This part sits on top of a drone's motor and holds two folding propeller blades, each of which swings on its own upright pivot.

- Motor: flat top with a 13 mm pilot, 2 mm high, and four M3 threads at ±9.5 and ±5.5 mm from the axis.
- Blade pivots: 26 mm to either side of the axis, each an M5 screw through a bush.
- Each blade root, with its washers and spring, fills a gap of 12.0 mm under a cap plate 3 mm thick. The root is rounded to 11 mm about its pivot and must swing past 90° both ways.
- The M3 screws pass through cap plate and hub into the motor.
- Up to 6,200 rpm: each blade pulls outward with 2,200 N. Thrust 108 N, torque 2.9 N m.
- Spray mist.
- 12,000 a year.

The outward pull governs, so I want one solid piece from pivot to pivot: a bar, 73 × 22 mm and 5.5 mm thick, in 7075-T6. Beside a pivot hole (22 − 5) × 5.5 = 94 mm² remains, and in the middle, where two bores cross, (22 − 13) × (17.5 − 9) = 77 mm². The cap plate takes part of the 2,200 N, but even the whole of it would be a mean tension of only 29 MPa, before bending.

A block in the middle rises 12.0 mm above the bar and carries the cap plate, so each pivot screw is held at both ends. The roots reach in to 26 − 11 = 15 mm from the axis. A block 29 mm long ends at 14.5 mm and leaves them 0.5 mm.

The pivot holes are tapped M5 in the bar. The middle is bored 13 mm for the motor's pilot, and four 3.4 mm holes pass the M3 screws. A 9 mm hole crosses the block.

I mill it from flat bar. Bar, block and all upright holes come from one set-up, which keeps the pivots true to the pilot and so the rotor in balance. It is then tumbled and anodised.

The model, in CadQuery:

```python
"""Prop hub."""

import cadquery as cq

PILOT_D = 13
PROP_SCREWS = [(9.5 * i, 5.5 * j) for i in (1, -1) for j in (1, -1)]
BLADE_PIVOT = 26
BLADE_ROOT_T = 8.8
PROP_BAR, PROP_BLOCK, PROP_WINDOW = (73, 22, 7), (29, 22, 3), 9  # length, width, corner
PROP_BAR_T = 5.5
WASHER_T = 1
WAVE_GAP = 1.2
PROP_GAP = WAVE_GAP + 2 * WASHER_T + BLADE_ROOT_T


def rounded_block(size, height):
    length, width, corner = size
    return (
        cq.Workplane("XY")
        .box(length, width, height, centered=(True, True, False))
        .edges("|Z")
        .fillet(corner)
    )


window = (
    cq.Workplane("XZ", origin=(0, 0, PROP_BAR_T + PROP_GAP / 2))
    .circle(PROP_WINDOW / 2)
    .extrude(PROP_BLOCK[1], both=True)
)

hub = (
    rounded_block(PROP_BAR, PROP_BAR_T)
    .union(rounded_block(PROP_BLOCK, PROP_BAR_T + PROP_GAP))
    .faces(">Z")
    .workplane(origin=(0, 0, 0))
    .hole(PILOT_D)
    .pushPoints(PROP_SCREWS)
    .hole(3.4)
    .pushPoints([(-BLADE_PIVOT, 0), (BLADE_PIVOT, 0)])
    .hole(5)
    .cut(window)
)

result = hub
```
